We need the outer wall of a ring-shaped water space round a vacuum baffle. Two stainless end rims, one below and one above, close the space. Their facing lands are 39 mm apart and run out to 142 mm diameter; each has a spigot 137.6 mm across and 2 mm high that enters this wall. Take the lower land as z = 0.

Two water bosses are welded on. Their spigots are 13.6 mm across, at z = 27.5, pointing radially at 45° and 90°. Clamping bolts pass outside, and nothing but the bosses may reach beyond 150 mm diameter.

The water is at up to 3 bar. After welding, the whole baffle goes through a brazing furnace, and water then touches the bare metal for years. Quantity: 200 a year.

The furnace comes after the welds, and ordinary 304 can lose its corrosion resistance at the grain boundaries in such heat. Low-carbon 304L avoids that, and the wall stays bare in water.

A plain rolled ring does the job: 142 mm outside with a 2 mm wall, which is not a stock tube size. Its 138 mm bore slips over the rims' spigots with 0.2 mm a side, and its outside is flush with the edge of their lands for welding. At 3 bar the hoop stress is 0.3 × 70 / 2, about 10 MPa; even three times that beside a hole is low.

A strip of 2 mm 304L sheet, 39 mm wide and 440 mm long (π × 140), is rolled up and butt-welded. The seam is ground flush inside and out, and the ring is trued on a mandrel. Two 14 mm holes are drilled in a jig at z = 27.5, at 45° and 90°, with the seam on the far side, with 0.2 mm a side for the boss spigots.

The model, in OpenSCAD:

```openscad
// Baffle jacket.

$fn = 180;

WALL = 2;
BAFFLE_H = 57;
RIM_T = 9;
JACKET_D = 142;
JACKET_H = BAFFLE_H - 2 * RIM_T;
PORTS = [45, 90];
PORT_UP = 27.5;
BOSS_SPIGOT = 14;
eps = 0.01;

// Places on a round wall, their z pointing outward.
module radial(d, z, angles) {
    for (angle = angles)
        rotate([0, 0, angle])
            translate([d / 2, 0, z])
                rotate([0, 90, 0])
                    children();
}

module pierce(d, depth = 6) {
    cylinder(d = d, h = 2 * depth, center = true);
}

module tube(d, wall, length) {
    difference() {
        cylinder(d = d, h = length);
        translate([0, 0, -eps])
            cylinder(r = d / 2 - wall, h = length + 2 * eps);
    }
}

difference() {
    tube(JACKET_D, WALL, JACKET_H);
    radial(JACKET_D, PORT_UP, PORTS)
        pierce(BOSS_SPIGOT);
}
```
